The column of a wafer robot is turned by a toothed belt, and this pulley joins the belt to the column's spindle. Heights count down from the lower face of the main bearing's inner ring, which the pulley must clamp. The spindle is 60 mm across, ends at 3 mm, and has a 30 mm bore for cables and eight M4 threads on a 46 mm circle. Angles count anticlockwise, seen from above, from one of these threads. The AT3 belt is 16 mm wide and 399 mm long, with its middle at 31 mm; it comes from a 23-tooth pulley 78.1 mm away. Two 1.5 mm guide discs take three M3 screws each on a 91 mm circle, at 30°, 150° and 270°. The upper disc and a loose stop ring have 68.4 mm bores. The ring's lug strikes two 4 mm pins at 45.5 mm radius, 90° apart, at 45° and 135°; they are 12 mm long and stand 4.5 mm out of the toothed rim's top face. A reflective switch of 5 mm range looks down from 18 mm at 52 mm radius and must see nothing for half a turn, from 72° to 252°, where the upper disc is slotted. Peak torque is 9.3 N m; 200 a year.

Belt length and centres settle 120 teeth, a 114.2 mm rim. It is turned from 6061, hobbed, and hard anodised against wear by the belt. The toothed face is 18 mm for the 16 mm belt.

A 68 mm hub rises to the bearing. Its recess takes the spindle's end with 0.4 mm left in depth, so the eight screws press the hub on the inner ring and not on the spindle. Their heads lie in a 12 mm deep well underneath, and cables pass through the 30 mm bore. The hub also centres the upper disc and is the journal for the stop ring.

Two reamed holes, 7.5 mm deep, hold the stop pins. At 9.3 N m a pin takes 9.3 / 0.0455 = 204 N.

For the switch, a half-turn track 5 mm wide and 3 mm deep is milled in the top face. With the disc slotted above it, the floor lies 7 mm from the switch, out of its range.

The part in CadQuery (millimetres):

```python
"""Theta pulley. z counts up from the robot's underside; the lower face of the bearing's inner ring is at z = 220."""

import math
import cadquery as cq


def polar(r, angle):
    return (r * math.cos(math.radians(angle)), r * math.sin(math.radians(angle)))


def ring(r, count, start=0):
    return [polar(r, start + 360 * k / count) for k in range(count)]


CLEAR = {2: 2.4, 2.5: 2.9, 3: 3.4, 4: 4.5, 5: 5.5, 6: 6.6}
PIN_TIGHT = 3.98
PIN_L = 12
EDGE = 0.3  # lead-in on turned edges
PLAY = 0.04
NIP = 0.4  # left between the recess's floor and the spindle's end, so that the hub still bears on the bearing's inner ring at its least width
CROSSED_ROLLER_BEARING_D = 60  # bore
CROSSED_ROLLER_BEARING_OD = 90  # outer diameter
CROSSED_ROLLER_BEARING_B = 13  # width
MAIN_BEARING = (CROSSED_ROLLER_BEARING_D, CROSSED_ROLLER_BEARING_OD, CROSSED_ROLLER_BEARING_B)
AT3 = dict(name="AT3", pitch=3, land=0.2, back=0.6, tooth=1.1, root=2.5, tip=1.5, groove=1.15, module=0.9)
FLANK = 20


def pitch_r(teeth, form=AT3):
    return teeth * form["pitch"] / (2 * math.pi)


def tip_d(teeth, form=AT3):
    return round(2 * (pitch_r(teeth, form) - form["land"]), 2)


def hob_shift(teeth, form):
    return round((pitch_r(teeth, form) - form["land"] - form["groove"]) / form["module"] - teeth / 2 + 1.25, 2)


def half_groove(teeth, form, r, widening=0):
    """Half the angle that a hobbed groove spans at radius r."""
    rolling, flank = form["module"] * teeth / 2, math.radians(FLANK)
    involute = lambda angle: math.tan(angle) - angle
    width = form["module"] * (math.pi / 2 - 2 * hob_shift(teeth, form) * math.tan(flank)) + widening
    return width / 2 / rolling - involute(flank) + involute(math.acos(min(rolling * math.cos(flank) / r, 1)))


def hob_widening(teeth, form):
    """How much wider than a gear's the groove is cut: just so far that the belt's tooth goes in and has no play."""
    mouth = tip_d(teeth, form) / 2
    lacks = lambda r, width: (width / 2 / pitch_r(teeth, form) - half_groove(teeth, form, r)) * form["module"] * teeth
    return round(max(lacks(mouth, form["root"]), lacks(mouth - form["tooth"], form["tip"])), 2)


BODY_TURN = 45
THETA = -147
CARRIAGE_Z, CARRIAGE_T = 208, 25
CARRIAGE_TOP = CARRIAGE_Z + CARRIAGE_T
THETA_TEETH = 120
THETA_BELT_Z = (160, 189)
THETA_FACE = (12, 18)
PINION_Z = [THETA_BELT_Z[1] + side * THETA_FACE[1] / 2 for side in (-1, 1)]
MAIN_SEAT_Z = CARRIAGE_TOP - MAIN_BEARING[2]
SPINDLE_BORE, SPINDLE_HUB, SPINDLE_SCREWS, PULLEY_WELL = 30, 68, ring(23, 8), 12
DISC_SCREWS = ring(45.5, 3, 30)
THETA_SWITCH_R, THETA_SWITCH_AT, THETA_TRACK_W, THETA_TRACK_DEEP = 52, 60, 5, 3
THETA_TRACK = (THETA_SWITCH_AT + BODY_TURN - THETA - 180, 180)  # start and sweep
LUG_AT = 90
LUG_ROOM = 45
THETA_PIN_R = 45.5
THETA_PIN_OUT = 4.5
PULLEY_PINS = [polar(THETA_PIN_R, LUG_AT + side * LUG_ROOM) for side in (-1, 1)]


def drilled(spots, z, d, depth):
    """Bores that go down from z."""
    return cq.Workplane("XY", origin=(0, 0, z)).pushPoints(spots).circle(d / 2).extrude(-depth)


def reamed(spots, z, d, depth):
    return drilled(spots, z, d, depth).union(drilled(spots, z, round(d - 0.2, 1), depth + 0.6))


def contour(z0, outside, inside, edge=EDGE):
    """Half section (r, z) of a turned piece from steps (diameter, up to z), anticlockwise, with a lead-in on each free edge."""
    steps = lambda rows: [(d / 2, z) for (d, top), low in zip(rows, [z0] + [t for _, t in rows]) for z in (low, top)]
    corners = steps(outside) + steps(inside)[::-1]
    points = []
    for a, b, c in zip(corners[-1:] + corners, corners, corners[1:] + corners[:1]):
        free = (b[0] - a[0]) * (c[1] - b[1]) - (b[1] - a[1]) * (c[0] - b[0]) > 0
        if free and min(math.dist(a, b), math.dist(b, c)) > 1.5 * edge:
            points += [tuple(v + (w - v) * edge / math.dist(b, end) for v, w in zip(b, end)) for end in (a, c)]
        else:
            points.append(b)
    return points


def grooves(teeth, z, form=AT3):
    """The hobbed zero-play grooves of a toothed pulley, the first on x."""
    half = lambda r: math.degrees(half_groove(teeth, form, r, hob_widening(teeth, form)))
    tip = tip_d(teeth, form) / 2 + 0.05
    root = tip_d(teeth, form) / 2 - form["groove"]
    corners = [(root, half(root)), (root, -half(root)), (tip, -half(tip)), (tip + 0.5, 0), (tip, half(tip))]
    cuts = cq.Workplane("XY", origin=(0, 0, z))
    for k in range(teeth):
        cuts = cuts.polyline([polar(r, angle + 360 * k / teeth) for r, angle in corners]).close()
    return cuts


def arc_slot(r, width, start, sweep, z):
    inner, outer, end = r - width / 2, r + width / 2, start + sweep

    def cap(angle, towards):
        (x, y), (dx, dy) = polar(r, angle), polar(width / 2, towards)
        return (x + dx, y + dy)

    return (
        cq.Workplane("XY", origin=(0, 0, z))
        .moveTo(*polar(outer, start))
        .threePointArc(polar(outer, start + sweep / 2), polar(outer, end))
        .threePointArc(cap(end, end + 90), polar(inner, end))
        .threePointArc(polar(inner, start + sweep / 2), polar(inner, start))
        .threePointArc(cap(start, start - 90), polar(outer, start))
        .close()
    )


SPINDLE_FOOT = MAIN_SEAT_Z - 3
THETA_PULLEY_PROFILE = contour(PINION_Z[0], [(tip_d(THETA_TEETH), PINION_Z[1]), (SPINDLE_HUB, MAIN_SEAT_Z)],
                               [(76, PINION_Z[0] + PULLEY_WELL), (SPINDLE_BORE, SPINDLE_FOOT - NIP), (MAIN_BEARING[0] + PLAY, MAIN_SEAT_Z)])

pulley = (
    cq.Workplane("XZ")
    .polyline(THETA_PULLEY_PROFILE)
    .close()
    .revolve(360, (0, 0, 0), (0, 1, 0))
    .cut(drilled(SPINDLE_SCREWS, SPINDLE_FOOT, CLEAR[4], SPINDLE_FOOT - PINION_Z[0]))
    .cut(drilled(DISC_SCREWS, PINION_Z[1], 3, THETA_FACE[1]))
    .cut(reamed(PULLEY_PINS, PINION_Z[1], PIN_TIGHT, PIN_L - THETA_PIN_OUT))
    .cut(arc_slot(THETA_SWITCH_R, THETA_TRACK_W, *THETA_TRACK, PINION_Z[1]).extrude(-THETA_TRACK_DEEP))
    .cut(grooves(THETA_TEETH, PINION_Z[0]).extrude(THETA_FACE[1]))
)

result = pulley
```
